Front part of the hood over a placing module. It lifts for access to the gantry and carries the operator's console. Depths are from the module's front face, heights from the floor.

- Modules stand at a pitch of 650 mm.
- The fixed hood's edge climbs from depth 304, height 1,303 to depth 382, height 1,402, then crosses the top. Its crown is 1,410 high there. Its sides would be 645 apart at height 1,177; they lean in by 1.2°, above 1,329 by 8°.
- A central arm, 40 wide, carries the cover from depth 130 to 376. It turns 50° about depth 440, height 1,392.
- The door's top is at 1,172.
- The console, 232 wide, stands through the cover 162.5 right of centre, its lower edge at 1,247, its back at depth 69. Its frame sits on the cover; fingers reach over its grip bar (top 1,208) into a pocket glued to the cover's inner face. The pocket's floor is at 1,212, and its back wall, at depth 34, shuts fingers off from the gantry.
- 1,200 a year.

This is a large, thin shell that must carry on the hood's surface. I thermoform it from 6 mm ABS sheet: the tool is one-sided and cheap, and the openings are trimmed afterwards. The shell's surface is about 1.55 times its plan, so the sheet thins on average to about the 4 mm drawn. The sides keep the hood's lean of 1.2°, which also lets the shell off its tool, and the edges along the sides are rounded to 11 mm. The edge across the front, at height 1,256, stays a crease. The front is upright, so the tool is tipped by about 20° to give it draft too.

It is 645 mm wide, so neighbours stay 5 mm apart. The front reaches down to 1,177, 5 mm above the door.

The seam at the top is 4 mm. As the cover lifts clear of the hood, its rear edge moves back by only about 1 mm, so it doesn't rub.

The console's opening is 238 mm wide, 3 mm more on each side, and runs from height 1,236 up and back to depth 80. Below it a notch 120 mm wide goes down to 1,212. That gives fingers 35 mm under the console, just above the grip bar.

The part in CadQuery (millimetres):

```python
"""Wide top cover."""

import math
import cadquery as cq

SIDES = (-1, 1)
NARROW, WIDE = 325, 650
MODULE_GAP = 5
DEPTH = 1550
HOOD_LINE = [(0, 1256), (100, 1319), (230, 1368), (380, 1410), (600, 1444), (820, 1454), (1150, 1442), (DEPTH, 1402)]
HOOD_T, HOOD_EDGE_R, HOOD_DRAFT, HOOD_LEAN = 4, 11, 1.2, 8
CREASE = [(300, 1325), (DEPTH, 1388)]
SKIRT_Z = 1303
COVER_Z = 1177
SEAM_LINE = [(245, 1236), (300, SKIRT_Z), (378, 1402), (378, 1480)]
COVER_EDGE = [(-5, COVER_Z), (HOOD_T, COVER_Z), (16, SEAM_LINE[0][1]), *SEAM_LINE]
CONSOLE_HALF = 116
GRIP_Z = 1212
YOKE_GAP = CONSOLE_HALF + 3


def skin_half(size):
    return (size - MODULE_GAP) / 2


def both(half, middle=0):
    return middle - half, middle + half


def rect(us, vs, radius):
    return (
        cq.Sketch()
        .push([(sum(us) / 2, sum(vs) / 2)])
        .rect(us[1] - us[0], vs[1] - vs[0])
        .reset()
        .vertices()
        .fillet(radius)
    )


def console_x(size):
    return (size - NARROW) / 2


def hood_crown(inset):
    line = cq.Edge.makeSpline([cq.Vector(0, y, z) for y, z in HOOD_LINE])
    points = [line.positionAt(k / 16) + line.tangentAt(k / 16).cross(cq.Vector(1, 0, 0)) * inset for k in range(17)]
    return [(p.y, p.z) for p in points]


def hood_form(size, inset):
    """The body that hood and top cover are skins of, or with an inset the room under them."""
    half = skin_half(size) - inset
    crown = hood_crown(inset)
    (y0, z0), (y1, z1) = CREASE
    nose, tail = crown[0], crown[-1]
    bottom = COVER_Z - inset
    width = 2 * (half + 2)
    length = tail[0] - 0.1 - inset

    body = (
        cq.Workplane("YZ", origin=(-width / 2, 0, 0))
        .moveTo(nose[0], bottom)
        .lineTo(*nose)
        .spline(crown[1:], includeCurrent=True)
        .lineTo(tail[0], bottom)
        .close()
        .extrude(width)
    )
    body = body.intersect(
        cq.Workplane(origin=(0, inset + length / 2, 1100)).box(width, length, 400, centered=(True, True, False))
    )

    draft = math.tan(math.radians(HOOD_DRAFT))
    lean = math.tan(math.radians(HOOD_LEAN))
    for side in SIDES:
        flank = cq.Plane(origin=(side * half, 0, COVER_Z), xDir=(0, 1, 0), normal=(side, 0, draft))
        body = body.cut(cq.Workplane(flank).rect(4000, 4000).extrude(500))
        a = cq.Vector(side * (half - (z0 - COVER_Z) * draft), y0, z0)
        b = cq.Vector(side * (half - (z1 - COVER_Z) * draft), y1, z1)
        normal = (b - a).cross(cq.Vector(-side * lean, 0, 1)) * side
        shoulder = cq.Plane(origin=a, xDir=b - a, normal=normal)
        body = body.cut(cq.Workplane(shoulder).rect(4000, 4000).extrude(500))

    skin = [
        body.faces("<Y").val(),
        body.faces(cq.selectors.NearestToPointSelector((0, 800, 1500))).val(),
    ]
    edges = [e for face in skin for e in face.Edges() if abs(e.Center().x) > half - 30]
    return body.newObject(edges).fillet(HOOD_EDGE_R - inset)


def console_notches(size):
    """Outline and floor of the console's room in the top cover, and of the finger room behind its grip."""
    x = console_x(size)
    return (rect(both(YOKE_GAP, x), (-20, 80), 6), SEAM_LINE[0][1]), (rect((x - 45, x + 75), (-20, 20), 6), GRIP_Z)


size = WIDE

part = hood_form(size, 0).cut(hood_form(size, HOOD_T))
part = part.intersect(
    cq.Workplane("YZ").polyline([*COVER_EDGE, (-5, 1480)]).close().extrude(size, both=True)
)
for notch, floor in console_notches(size):
    part = part.cut(cq.Workplane(origin=(0, 0, floor)).placeSketch(notch).extrude(1400 - floor))

result = part
```
